However slowly a lineman opens this 27 kV cutout, its load-break blade has to snap away from the arcing contacts, and a spring round the blade's pivot supplies the speed. The spring sits in a drum with a 25 mm bore round a 15 mm arbor, 15 mm deep from the floor to the back of the blade, and braces itself upward under a ledge 12 mm above the pivot axis that runs 6.5 mm forward. It must pull down on the upper edge of the blade, 2 mm thick, which is straight for 41 mm, passes 10.5 mm above the axis and rises 15 degrees forward; the blade is turned back 50 degrees before it slips free, 55 at most, and we need 20,000 springs a year for outdoor use from -40 to +40 °C. The drum is open in front for the spring's legs, from the ledge's end down to an edge that passes 10.5 mm below the axis and rises 18 degrees forward.

Torque over a 50 degree turn in a shallow drum calls for a torsion spring, bent from 2 mm stainless spring wire, 301. The coils are 22 mm in mean diameter, so they have 0.5 mm to the drum and 2.5 mm to the arbor, and they shrink as they wind.

With 4.5 coils the rate is 190,000 x 2⁴ / (64 x 22 x 4.5) = 480 Nmm per radian, or 8.4 Nmm a degree. I estimate 40 degrees of winding at rest, still to be tested. That holds the blade down with 0.34 Nm and gives 0.76 Nm at release, when the wire sees 32 x 760 / (π x 2³) = 970 MPa.

The coils are 12.5 mm long over the wire, and the quarter turn of winding up to release adds 0.6 mm, in a depth of 15 mm. 

One leg lies under the ledge. The other reaches 32 mm out, bends over the blade's edge and runs 7 mm down the far side, so it cannot slip off sideways.

The program draws the spring free, with the hooked leg 40 degrees lower than it lies on the resting blade. Bent to the shape that it takes there, with 4.6 coils and 8.2 Nmm a degree, it would have no winding at rest and give only 50 x 8.2 = 410 Nmm, or 0.41 Nm, at release. Free, the hooked leg would run into the lower edge of the drum's opening, so the spring is wound by 40 degrees, with 0.34 Nm, and held so while it slides into the drum.

CAD program (FreeCAD, mm):

```python
"""Blade spring, drawn free, as it is made.

The origin is on the pivot axis, 3 mm behind the back of the blade, and Z points to the blade.
X runs along the blade's upper edge: turn the spring 15 degrees about Z to bring the hooked leg to its place
on the resting blade. The other leg then stands 40 degrees above its place under the ledge.
"""

import FreeCAD as App
import Part
from FreeCAD import Vector
from math import cos, radians, sin, sqrt, tan

BLADE_T = 2
HUB_R = 10.5
BLADE_TOP = 15
SNAP_WIRE, SNAP_R, SNAP_PITCH, SNAP_LEG, SNAP_RISE, HOOK_X, HOOK_R, HOOK_L = 2, 11, 2.35, 10, 20, 32, 4, 7
SNAP_PRELOAD = 40  # degrees of winding on the resting blade, which the free spring lacks
SNAP_START = 90 - BLADE_TOP + SNAP_PRELOAD
SNAP_WOUND = 4 * 360 + 270 + SNAP_RISE - SNAP_START
HOOK_Y = HUB_R - sqrt((HOOK_R - SNAP_WIRE / 2) ** 2 - (BLADE_T / 2) ** 2)


def polar(r, angle):
    return Vector(r * cos(radians(angle)), r * sin(radians(angle)), 0)


def coil(r, pitch, start, wound):
    """Right-hand coils that begin at the angle start and end at z = 0."""
    height = pitch * wound / 360
    helix = Part.makeHelix(pitch, height, r)
    helix.Placement = App.Placement(Vector(0, 0, -height), App.Rotation(Vector(0, 0, 1), start))
    return helix


def blade_spring_path():
    coils = coil(SNAP_R, SNAP_PITCH, SNAP_START, SNAP_WOUND)
    start, end = coils.Vertexes[0].Point, coils.Vertexes[-1].Point
    hook, knee = Vector(HOOK_X, HOOK_Y, 0), end.y + (HOOK_X - end.x) * tan(radians(SNAP_RISE))

    # the knee is rounded with HOOK_R
    half = (90 - SNAP_RISE) / 2
    center = Vector(HOOK_X - HOOK_R, knee + HOOK_R * tan(radians(half)), 0)
    bend_start = center + polar(HOOK_R, SNAP_RISE - 90)
    bend_mid = center + polar(HOOK_R, -half)
    bend_end = center + polar(HOOK_R, 0)

    over = hook + Vector(0, 0, 2 * HOOK_R)
    return Part.Wire([
        Part.LineSegment(start + polar(SNAP_LEG, SNAP_START - 90), start).toShape(),
        *coils.Edges,
        Part.LineSegment(end, bend_start).toShape(),
        Part.Arc(bend_start, bend_mid, bend_end).toShape(),
        Part.LineSegment(bend_end, hook).toShape(),
        Part.Arc(hook, hook + Vector(0, HOOK_R, HOOK_R), over).toShape(),
        Part.LineSegment(over, over - Vector(0, HOOK_L, 0)).toShape(),
    ])


path = blade_spring_path()
d = SNAP_WIRE

leg_end = path.Edges[0].Vertexes[0].Point
leg_dir = polar(1, SNAP_START + 90)
profile = Part.Wire([Part.makeCircle(d / 2, leg_end, leg_dir)])
wire = path.makePipeShell([profile], True, False)

result = wire
Part.show(result)
```
